- Holds the two crossing shafts of a small worm winch on a press frame.
- Datum: middle of the drum shaft; y along that shaft, x toward the frame, z up, mm.
- Drum shaft: 15, in pressed bushes of 17 outside; the parts on it, with 1 mm thrust rings and bush flanges, fill y = ±45.9.
- Worm shaft: along x at y = 31, z = 36.1; 12, in bushes of 14; its stack, with the same rings and flanges, fills x = -44.9 to 27.8.
- Drum: 87 diameter, y = -18 to 13; it reaches out toward the frame and is fitted from below.
- Frame plate: face at x = 32.7, open for the drum and for the worm shaft's end, clearance holes for M5 at y = ±32, z = -31 and 17.
- Cover: lid's underside at z = 53; its tab lies at x = -49.8, with M4 screws at y = -30 and 0, z = 43.
- Loads: 750 N on the rope, 1.2 kN along the worm shaft.
- 1,500 a year.

Two shafts at right angles need two pairs of facing walls, and a length of box tube has exactly those, with no welding. Tube of 82.55 x 101.6 x 4.76 mm leaves 73.0 x 92.1 mm inside, about 0.3 mm more than each stack, as end float. Box tube can be 0.8 mm off across its sides and 10% in each wall, which may take 1.8 mm from that room, so the thrust rings are not fixed at 1 mm: each is chosen from 0.1 to 2 mm to suit the tube. Sawn 95 mm long, it ends 1 mm under the cover's lid.

The drum's rim reaches 10.8 mm beyond the wall on the frame side. A notch 35 mm wide, 2 mm clear of each flange, lets it through, and it is open at the bottom so that the drum can be slid up into place.

Each pair of bush seats, 17 and 14 mm, is reamed in one pass through both walls, so the shafts run true. The wall is thick enough to tap, so M5 and M4 screws need no nuts inside. The loads are light, and S235 is enough.

CAD program (CadQuery, mm):

```python
"""Winch housing.

Its origin is the middle of the tube's lower end; the middle of the drum shaft lies at x = 8.5, z = 43 from there.
The places among the constants are measured in the whole press.
"""

import math
import cadquery as cq

SIDES = (-1, 1)


def inch(size):
    """A size of inch stock, in mm."""
    return round(25.4 * size, 3)


THIN = 4.76
WINCH_Z0, WINCH_H, WINCH_FACE = 1285, 96, -274.5
HOUSING_X, HOUSING_Y, HOUSING_R = inch(3.25), inch(4), 9.5  # box tube
HOUSING_H = WINCH_H - 1  # ends under the root of the cover's tab
HOUSING_MID = WINCH_FACE - THIN - HOUSING_X / 2
WINCH_SCREWS = [(s * 32, z) for s in SIDES for z in (1297, 1345)]
HOOD_TAB_Y = -15
HOOD_SCREWS = [(HOOD_TAB_Y + s * 15, 1371) for s in SIDES]
BUSH_WALL = 1
DRUM_X = -312
DRUM_Z = 1328
DRUM_Y0, DRUM_Y1, DRUM_NOTCH_Z, DRUM_NOTCH_R = -18, 13, 1364, 4
DRUM_MID, DRUM_NOTCH_W = (DRUM_Y0 + DRUM_Y1) / 2, DRUM_Y1 - DRUM_Y0 + 4
DRUM_SHAFT_D = 15
WORM_SHAFT_D = 12
MODULE = 2
WHEEL_TEETH = 24
WORM_D = 24
LEAD_ANGLE = math.asin(MODULE / WORM_D)
WORM_LEAD = math.pi * MODULE / math.cos(LEAD_ANGLE)
WHEEL_D = WHEEL_TEETH * WORM_LEAD / math.pi
WORM_Y, WORM_Z = 31, DRUM_Z + (WORM_D + WHEEL_D) / 2


def side_view(z):
    """A sketch plane that reads in the press's y and z, for a piece whose origin lies at height z."""
    return cq.Workplane("YZ", origin=(0, 0, -z))


bore = (
    cq.Workplane("XY")
    .rect(HOUSING_X - 2 * THIN, HOUSING_Y - 2 * THIN)
    .extrude(HOUSING_H)
    .edges("|Z")
    .fillet(HOUSING_R - THIN)
)
housing = (
    cq.Workplane("XY")
    .rect(HOUSING_X, HOUSING_Y)
    .extrude(HOUSING_H)
    .edges("|Z")
    .fillet(HOUSING_R)
    .cut(bore)
)

drum_notch = (
    side_view(WINCH_Z0)
    .center(DRUM_MID, WINCH_Z0)
    .rect(DRUM_NOTCH_W, 2 * (DRUM_NOTCH_Z - WINCH_Z0))
    .extrude(HOUSING_X)
    .edges("|X")
    .fillet(DRUM_NOTCH_R)
)
winch_holes = side_view(WINCH_Z0).pushPoints(WINCH_SCREWS).circle(2.5).extrude(HOUSING_X)  # M5
hood_holes = side_view(WINCH_Z0).pushPoints(HOOD_SCREWS).circle(4 / 2).extrude(-HOUSING_X)  # M4
worm_bore = (
    side_view(WINCH_Z0)
    .moveTo(WORM_Y, WORM_Z)
    .circle(WORM_SHAFT_D / 2 + BUSH_WALL)  # H7 for the bushes
    .extrude(HOUSING_X, both=True)
)
drum_bore = (
    cq.Workplane("XZ", origin=(-HOUSING_MID, 0, -WINCH_Z0))
    .moveTo(DRUM_X, DRUM_Z)
    .circle(DRUM_SHAFT_D / 2 + BUSH_WALL)
    .extrude(HOUSING_Y, both=True)
)

result = (
    housing.cut(drum_notch)
    .cut(winch_holes)
    .cut(hood_holes)
    .cut(worm_bore)
    .cut(drum_bore)
)
```
